In a walking toy's gearbox one gear takes the drive from a small pinion and passes it to the front and rear crank trains. Datum: x along the gear's own pin.

- Pin: steel, 2 mm. The case's faces stand at x = -11.5 and -3.8.
- Driving pinion: 12 teeth, module 0.5, pressure angle 20°, profile shift 0.3, teeth from x = -11 to -7.2, 13.07 mm away. The ratio must be 10 to 3.
- On the pinion's axis: a flange of 9 mm from x = -7.2 to -6.3, then a wheel 19 mm across from -6.3 to -4.
- Driven idlers: two, 30 teeth, module 0.5, teeth from x = -11.3 to -7.8, each 17.5 mm away on opposite sides.
- Torque: up to 0.08 N m, at 72 rpm.
- Greased once, for life. It should run quietly.
- 100,000 a year.

The ratio gives 40 teeth, and 40 with 30 at module 0.5 gives the 17.5 mm centres without a profile shift.

At 0.08 N m the tooth force is 0.08 / 0.010 = 8 N. Over the 3.2 mm that meet the pinion, the root stress is about 8 / (3.2 × 0.5 × 0.39) = 13 MPa. Acetal carries that easily, runs quietly on steel and is moulded with its teeth finished.

The teeth end at x = -7.8, in line with the idlers and 0.6 mm short of the pinion's flange. Beyond that the 19 mm wheel comes within 3.6 mm of this gear's axis. Only a slim hub can pass it, so the hub is 4.4 mm across at its end. It runs on to x = -4, which gives 6.7 mm of bearing on the pin against tilting, between the bore's two 0.3 mm lead-ins, and leaves 0.2 mm of play at each end.

The body is a 1.2 mm web with a rim about 1.5 mm thick under the teeth. Even walls keep the gear round as it cools. The bore is 2.15 mm.

The model, in CadQuery:

```python
"""Centre gear."""

import math
import cadquery as cq

DRAFT = 1
MODULE, PRESSURE_ANGLE, THINNING = 0.5, 20, 0.06
MAIN_TEETH = 40
GEAR_BORE = 2.15
GEAR_HUB = 4.4
MAIN_X, MAIN_WEB, MAIN_HUB = (-11.3, -7.8), 1.2, (-11.3, -4)


def tan(degrees):
    return math.tan(math.radians(degrees))


def polar(radius, degrees):
    return radius * math.cos(math.radians(degrees)), radius * math.sin(math.radians(degrees))


def rod(*steps):
    """A round shape along the x axis, through steps (x, diameter)."""
    profile = [(steps[0][0], 0), *((x, d / 2) for x, d in steps), (steps[-1][0], 0)]
    return cq.Workplane("XY").polyline(profile).close().revolve(360, (0, 0, 0), (1, 0, 0))


def drafted(d, start, end, draft):
    """The two steps of a boss or bore that is d across at its start and widens toward its end."""
    return (start, d), (end, d + 2 * abs(end - start) * tan(draft))


def half_tooth(teeth, radius):
    """Half the angle that an involute tooth fills at a radius, in radians."""
    angle = math.radians(PRESSURE_ANGLE)
    base = MODULE * teeth / 2 * math.cos(angle)
    roll = math.acos(min(base / radius, 1))
    return (math.pi / 2 - THINNING / MODULE) / teeth + math.tan(angle) - angle - math.tan(roll) + roll


def toothed(teeth, start, end):
    """Involute teeth."""
    pitch = MODULE * teeth / 2
    root, tip = pitch - MODULE * 1.25, pitch + MODULE
    middle = (root + tip) / 2

    def at(radius, side, k):
        return polar(radius, 360 * k / teeth + side * math.degrees(half_tooth(teeth, radius)))

    gear = cq.Workplane("YZ", origin=(start, 0, 0)).moveTo(*at(root, -1, 0))
    for k in range(teeth):
        if k > 0:
            gear = gear.lineTo(*at(root, -1, k))
        gear = (
            gear.threePointArc(at(middle, -1, k), at(tip, -1, k))
            .lineTo(*at(tip, 1, k))
            .threePointArc(at(middle, 1, k), at(root, 1, k))
        )
    return gear.close().extrude(end - start)


def gear_bore(start, end, d=GEAR_BORE):
    return rod((start, d + 0.4), (start + 0.3, d), (end - 0.3, d), (end, d + 0.4))


def main_wheel(teeth, hub, web, mouth):
    """A wheel of the last stage: a rim that is hollow from its web to one face, and a hub."""
    hollow = rod(*drafted(MODULE * (teeth - 2.5) - 3, web, mouth, 3))
    return toothed(teeth, *MAIN_X).cut(hollow).union(hub)


hub = rod(*drafted(GEAR_HUB, *MAIN_HUB[::-1], DRAFT))

result = main_wheel(MAIN_TEETH, hub, MAIN_X[0] + MAIN_WEB, MAIN_X[1]).cut(gear_bore(*MAIN_HUB))
```
